A motor's front shield has a small chamber that fills with oil when the first shaft seal fails. A service fitter must see that oil from outside.

- Port: M14 x 1.5, threaded 13 mm deep, with a 21 mm spot face 64 mm from the shaft axis.
- Sealing: a copper ring 14.2 x 20 x 1.5 on the spot face.
- Window: a glass disc, 10 mm across and 2 mm thick, to be bonded in.
- Nothing may reach beyond 80 mm from the shaft axis, and the glass must not be the first thing a knock meets.
- A common spanner fits it.
- Gear oil inside without pressure; coolant splash outside.
- 3,000 a year.

Every surface but the spanner flats is round, so the plug is turned from free-cutting brass bar and its 16 mm hexagon milled afterwards.

A 20 mm collar covers the copper ring. Under it the thread is relieved to 12 mm over 2.3 mm, so the collar can pull down fully. The shank is 12 mm long; with the ring in place it enters the port by 10.5 mm, short of the thread's end.

An 8 mm bore lets oil reach the glass and leaves a 1 mm ledge round it for bonding. The glass seat is 2.5 mm deep, so the 2 mm disc lies 0.5 mm below the brass rim. The head is 5 mm high and ends 70.5 mm from the shaft axis.

CAD program (build123d, mm):

```python
"""Sight plug. z = 0 lies under the collar, on the copper ring, 65.5 mm from the shaft axis; z points outward."""

import math
from build123d import *

PORT_M = 14
PLUG_COLLAR_D, PLUG_COLLAR_H, PLUG_AF, PLUG_H = 20, 1.5, 16, 5
GLASS_D = 10
PLUG_L = 12
PLUG_RELIEF = 2.3
PLUG_BORE = 8
GLASS_SEAT = 2.5


def section(points):
    """A sketch through points (radius, z), to revolve about the axis; a third number rounds that corner."""
    with BuildSketch(Plane.XZ) as sketch:
        with BuildLine():
            FilletPolyline(*[p[:2] for p in points], radius=[sum(p[2:]) for p in points], close=True)
        make_face()
    return sketch.sketch


def ring(inside, outside, z=0):
    with BuildSketch(Plane.XY.offset(z)) as sketch:
        Circle(outside / 2)
        Circle(inside / 2, mode=Mode.SUBTRACT)
    return sketch.sketch


PLUG_CORNER, PLUG_NECK_D = PLUG_AF / math.sqrt(3), PORT_M - 2
PLUG_SHANK = [(PORT_M / 2 - 1, -PLUG_L), (PORT_M / 2, 1 - PLUG_L), (PORT_M / 2, 0), (PLUG_COLLAR_D / 2, 0), (PLUG_COLLAR_D / 2, PLUG_COLLAR_H)]
PLUG_HEAD = [(PLUG_CORNER - 1.6, PLUG_H), (PLUG_CORNER - 0.4, PLUG_H - 1.2), (PLUG_CORNER - 0.4, PLUG_COLLAR_H)]
GLASS_BORE = [(GLASS_D / 2 + 0.3, PLUG_H), (GLASS_D / 2 + 0.05, PLUG_H - 0.25), (GLASS_D / 2 + 0.05, PLUG_H - GLASS_SEAT), (PLUG_BORE / 2, PLUG_H - GLASS_SEAT)]

with BuildPart() as plug:
    revolve(section([(PLUG_BORE / 2, -PLUG_L), *PLUG_SHANK, *PLUG_HEAD[::-1], *GLASS_BORE]), Axis.Z)
    extrude(ring(PLUG_NECK_D, PLUG_COLLAR_D), amount=-PLUG_RELIEF, mode=Mode.SUBTRACT)
    with BuildSketch(Plane.XY.offset(PLUG_COLLAR_H)):
        Circle(PLUG_COLLAR_D / 2)
        RegularPolygon(PLUG_CORNER, 6, mode=Mode.SUBTRACT)
    extrude(amount=PLUG_H, mode=Mode.SUBTRACT)

result = plug.part
```
